We need a cover that seals a steel clamp round a robot arm's seam to IP65 and hides its screws. People touch it. There are 4,500 a year.

From the clamp's mid-plane: its rib has R88 and reaches 8 mm each way, then drops to R85.4. On one side a flat shoulder stands at 10 mm. On the other a smooth collar of R86.2 starts at 10.3 mm and ends at a face at 13.3 mm. In two seams of three, that collar turns at up to 120°/s and may shift 0.6 mm along the axis. In the third it stands still, starts at 10 mm and ends at 12.5 mm.

The outside should lie flush with skins of R90, and the cover must pass over these when a fitter opens the seam. Silicone grease is allowed.

It must stretch over R90 and come back, so it is a closed ring moulded in EPDM. Its smallest bore is R84.9, so fitting stretches it by 6%. Silicone grease doesn't swell this rubber.

The wall is 2 mm. As moulded, the seat is 0.9 mm smaller in radius than the clamp, which holds the band tight and brings its skin flush.

The two edges seal in different ways. Toward the fixed shoulder, a bead fills the 2 mm slot beside the clamp's rib and stands 0.5 mm proud, so it is squeezed by a fifth. Toward the collar, a bead 4.5 mm wide reaches to 12.5 mm and grips radially, 1.3 mm a side smaller than the collar. At a turning seam that leaves 0.8 mm to the next face, enough for the 0.6 mm shift, so the band never rubs on its end.

CAD program (CadQuery, mm):

```python
"""Large band."""

import cadquery as cq

LEAD_IN = 0.5
EDGE = 0.3

r = 90  # of the skin
band = 20  # width, without the overhang

BAND_THICKNESS, BAND_STRETCH = 2, 0.9  # as moulded its radius is smaller by this; stretched on, it lies flush
BEAD_SLOT, BEAD_DEPTH, BEAD_SQUEEZE = 2, 2.2, 0.5
BAND_OVERHANG = 2.5

edge = band / 2 + BAND_OVERHANG  # of the band, on the toothed side
seat, half = r - BAND_THICKNESS - BAND_STRETCH, band / 2
skin_r, bore, crest, cheek = seat + BAND_THICKNESS, seat - BEAD_DEPTH, seat - BEAD_DEPTH / 2, half - BEAD_SLOT

result = (
    cq.Workplane("XZ")
    # bead
    .moveTo(bore, EDGE - half)
    .lineTo(crest - 0.3, -half - BEAD_SQUEEZE)
    .lineTo(crest + 0.3, -half - BEAD_SQUEEZE)
    .lineTo(seat, -half)
    # outside
    .lineTo(skin_r - LEAD_IN, -half)
    .tangentArcPoint((LEAD_IN, LEAD_IN))
    .lineTo(skin_r, edge - LEAD_IN)
    .tangentArcPoint((-LEAD_IN, LEAD_IN))
    .lineTo(bore + EDGE, edge)
    .lineTo(bore, edge - EDGE)
    # inside
    .lineTo(bore, cheek)
    .lineTo(seat, cheek)
    .lineTo(seat, -cheek)
    .lineTo(bore, -cheek)
    .close()
    .revolve(360, (0, 0, 0), (0, 1, 0))
)
```
